A servo motor's front ball bearing, 52 mm outside with an inner ring 33.6 across, needs its outer ring held in its housing against rearward knocks; the straight-toothed pinion gives no steady thrust. The bearing's rear face is the datum: the housing ends 0.25 mm ahead of it, with four M3 threads on a 58 mm circle, the spinning rotor begins 4 mm behind it, and wound coils stand outside a diameter of 69 mm. A 31 mm shaft collar turns inside, and the motor is built 6,000 times a year.

Only 4 mm lie between bearing and rotor, so a flat ring does the job. It is stamped from DC01, drilled and countersunk in a jig, and zinc plated.

At 3.04 mm thick it leaves 0.96 mm to the rotor. That is too little for any screw head, so the four holes are countersunk 6.8 wide and the heads lie flush. The countersinks take 1.7 mm of the thickness and leave 1.3 mm of straight hole below.

The 45 mm bore lets the retainer reach 3.5 mm in from the bearing's outside, over the whole face of its outer ring, and stays well clear of the inner ring and the collar. The outside, 67 mm, leaves 1.1 mm of metal beyond the countersinks and 1 mm to the coils. Because the housing ends 0.25 mm short, the screws pull the ring onto the bearing first.

CAD program (build123d, mm):

```python
"""Bearing retainer."""

from math import cos, radians, sin
from build123d import *

CLEARANCE = {2: 2.4, 2.5: 2.9, 3: 3.4, 5: 5.5, 8: 9.0}
SINK_D = 6.8
DIAGONALS = (45, 135, 225, 315)
BEARING_RELIEF_D = 45
RETAINER_D = 67
RETAINER_T = 3.04
RETAINER_SCREW_R = 29


def polar(r, angle):
    return r * cos(radians(angle)), r * sin(radians(angle))


def round_about(r, angles):
    """Places on a circle, each turned outward."""
    return Locations(*[Location((*polar(r, a), 0), a) for a in angles])


def level(z):
    return Plane.XY.offset(z)


def make_ring(bore, outside, thickness):
    with BuildPart() as ring:
        with BuildSketch():
            Circle(outside / 2)
            Circle(bore / 2, mode=Mode.SUBTRACT)
        extrude(amount=thickness)
    return ring.part


with BuildPart() as retainer:
    add(make_ring(BEARING_RELIEF_D, RETAINER_D, RETAINER_T))
    with Locations(level(RETAINER_T)):
        with round_about(RETAINER_SCREW_R, DIAGONALS):
            CounterSinkHole(CLEARANCE[3] / 2, SINK_D / 2, counter_sink_angle=90)

result = retainer.part
```
